We need the outer segment of a prosthetic finger, 80 a year, reaching 44.5 mm from its joint. With the joint axis as origin, x toward the tip and z toward the finger's back, it's carried by two steel plates, each 2 mm thick and 4.4 mm apart, whose tongues run from z -3.5 to 2.3 and end at x 22.4; a 2 mm pin, 14 mm long, crosses them at x 19, z -0.6, and another pin, 8 mm long, at x 4.7, z -4.7 must stay free, with the plates' lobes of 2.7 mm radius round it and the coupler, a 2 mm thick link that swings on it between the plates. A spring round the joint, 4.4 mm in diameter, lays a 10 mm leg forward between the plates. The first segment ends in a round of 4.2 mm radius about the joint; with the finger straight, its underside drops from z -4.3 at x -5.3 to z -9 at x -11.4. The tip takes 10 N from below at its end, bends through about 90 degrees, and carries two rubber pads 1.5 mm thick: 14 by 8 mm with 3 mm corners for gripping, and 5.6 by 8 mm with 2.7 mm corners at the very end for pinching. Neighbouring fingers stand 21 mm away.

The shape is a rounded finger with slots inside, and 80 a year won't pay for a mould, so I print it in PETG, standing on its root, and paint it.

Two slots 2.2 mm wide take the plates with 0.1 mm on each side. The cross pin, pressed in a 1.98 mm hole, carries the load, and the slots' height keeps the tip from turning on it. Beyond the slots, 10 N acting 22 mm away bends a section about 15 by 14 mm: under 1 MPa if it were solid, so a 40 % fill is enough.

The root is cut square at x = 4.7 and slants away underneath, which clears the first segment when the finger bends. A pocket between the slots takes the spring's leg, while its coil stays behind the root, and a wider one frees the lower pin, the plates' lobes and the coupler. The tip's front half droops by some 20 degrees, so that the pads face the object; the gripping pad is glued in a shallow seat, the pinch pad on a flat.

The part in CadQuery (millimetres):

```python
"""Fingertip."""

import math
import cadquery as cq

PIN_TIGHT = 1.98
SHEET = 2  # all links and plates
LONG_PAD = (14, 8)
PAD_CORNER = 3
TIP_PAD_SINK = 1.1
TIP_PAD_BACK = 9
PINCH_PAD = (5.6, 8)
FINGER_PINCH = (10, (1.8, 0.85))
TIP_ARM, TIP_PIN = (4.7, -4.7), (19, -0.6)  # x, z: coupler's pin on the tip, cross pin
PLATE_GAP = 4.4
TANG_TOP = 2.3
TANG_BOTTOM = -3.5
TANG_END = 22.4
TIP_ROWS = [(4, 6.8, -10, 4.4), (7.5, 7.7, -10.6, 5.7), (11, 7.9, -10.6, 6.2), (20, 7.6, -8, 6.2), (28, 7.3, -9.6, 4.2), (35, 6.9, -12.4, 1), (39.5, 6.3, -14.2, -1.8)]
TIP_ROOT, TIP_DOME, TIP_BEND_X, TIP_DROOP = 4.7, 5, 20, 0.5
SPRING_WIRE = 0.4
SPRING_R = 2
SPRING_LEGS = (13, 10)


def smooth(rows, count):
    """Rows at even steps of x, on curves that pass through the given ones and never overshoot them."""
    rates = [[(v - u) / (b[0] - a[0]) for u, v in zip(a, b)] for a, b in zip(rows, rows[1:])]
    slopes = [rates[0], *([2 * p * q / (p + q) if p * q > 0 else 0 for p, q in zip(a, b)] for a, b in zip(rates, rates[1:])), rates[-1]]
    out = []
    for i in range(count):
        x = rows[0][0] + (rows[-1][0] - rows[0][0]) * i / (count - 1)
        k = max(j for j in range(len(rows) - 1) if rows[j][0] <= x + 1e-9)
        h = rows[k + 1][0] - rows[k][0]
        t = (x - rows[k][0]) / h
        out.append([(1 + 2 * t) * (1 - t) ** 2 * a + t * (1 - t) ** 2 * h * p + t * t * (3 - 2 * t) * b + t * t * (t - 1) * h * q
                    for a, b, p, q in zip(rows[k], rows[k + 1], slopes[k], slopes[k + 1])])
    return out


def full(angle, n):
    """The point of a unit superellipse at an angle from its top."""
    s, c = math.sin(math.radians(angle)), math.cos(math.radians(angle))
    r = (abs(s) ** n + abs(c) ** n) ** (-1 / n)
    return r * s, r * c


def oval(x, half, z0, z1, n=2.3):
    """A rounded section across X."""
    units = [full(180 + 22.5 * k, n) for k in range(16)]
    points = [cq.Vector(x, half * y, (z0 + z1) / 2 + (z1 - z0) / 2 * z) for y, z in units]
    return cq.Wire.assembleEdges([cq.Edge.makeSpline(points, periodic=True, parameters=list(range(17)))])


def digit(rows, droop, dome=TIP_DOME):
    """The outside of a fingertip: its rows, closed by a dome."""
    rows = smooth(rows, 11)
    x, half, z0, z1 = rows[-1]
    for angle in (26, 46, 62, 75, 84):
        f, ahead = math.cos(math.radians(angle)), dome * math.sin(math.radians(angle))
        mid = (z0 + z1) / 2 - droop * ahead
        rows.append((x + ahead, half * f, mid - (z1 - z0) / 2 * f, mid + (z1 - z0) / 2 * f))
    return cq.Workplane(obj=cq.Solid.makeLoft([oval(*r) for r in rows]))


def box(x, y, z):
    """A block between two values on each axis."""
    (x0, x1), (y0, y1), (z0, z1) = sorted(x), sorted(y), sorted(z)
    return cq.Workplane().box(x1 - x0, y1 - y0, z1 - z0, centered=False).translate((x0, y0, z0))


def both(size):
    return -size, size


def beneath(point, place, angle):
    """The workplane of a pad under a face, at a place measured from a point along the slope; it faces down."""
    (x, z), (ahead, up) = point, place
    s, c = math.sin(math.radians(angle)), math.cos(math.radians(angle))
    origin = (x + ahead * c - up * s, 0, z + ahead * s + up * c)
    return cq.Workplane(cq.Plane(origin, (c, 0, s), (s, 0, -c)))


def tip_pad(rows):
    """It lies along a tip's underside, just behind the dome."""
    (x0, _, rear, _), (x1, _, front, _) = rows[-3], rows[-1]
    slope = math.degrees(math.atan2(front - rear, x1 - x0))
    return beneath((x1, front), (-TIP_PAD_BACK, TIP_PAD_SINK), slope)


def pinch_pad(rows, slope, place):
    x, _, z0, _ = rows[-1]
    return beneath((x, z0), place, slope)


def tip_rows(length):
    stretch = (length - TIP_DOME - TIP_BEND_X) / (TIP_ROWS[-1][0] - TIP_BEND_X)
    rows = []
    for x, half, z0, z1 in TIP_ROWS:
        bent = max(x - TIP_BEND_X, 0) * (1 - stretch)
        rows.append((x - bent, half, z0 + bent * 0.9, z1 + bent * 0.9))
    return rows


length = 44.5

rows = tip_rows(length)
tip = digit(rows, TIP_DROOP)

root = (
    cq.Workplane("XZ")
    .polyline([(0, 8), (0, -12), (10.2, -12), (TIP_ROOT, -5), (TIP_ROOT, 8)])
    .close()
    .extrude(10, both=True)
)
tip = tip.cut(root)

for side in (-1, 1):
    plate_y = (side * (PLATE_GAP / 2 - 0.1), side * (PLATE_GAP / 2 + SHEET + 0.1))
    tip = tip.cut(box((0, TANG_END + 0.4), plate_y, (TANG_BOTTOM - 0.1, TANG_TOP + 0.1)))
tip = tip.cut(box((0, TIP_ARM[0] + 4.3), both(PLATE_GAP / 2 + SHEET + 0.1), (TIP_ARM[1] - 3, TANG_BOTTOM + 1)))
tip = tip.cut(box((0, SPRING_LEGS[1] + 1), both(PLATE_GAP / 2), (-3, SPRING_R + SPRING_WIRE / 2)))

pin = cq.Workplane("XZ").moveTo(*TIP_PIN).circle(PIN_TIGHT / 2).extrude(10, both=True)
tip = tip.cut(pin)

pad_outline = cq.Sketch().rect(LONG_PAD[0] + 0.3, LONG_PAD[1] + 0.3).vertices().fillet(PAD_CORNER + 0.15)
tip = tip.cut(tip_pad(rows).placeSketch(pad_outline).extrude(4))

pinch_back = PINCH_PAD[0] / 2 + 0.15
pinch_seat = (
    pinch_pad(rows, *FINGER_PINCH)
    .moveTo(-pinch_back, 0)
    .box(pinch_back + 10, 20, 6, centered=(False, True, False))
)
tip = tip.cut(pinch_seat)

result = tip
```
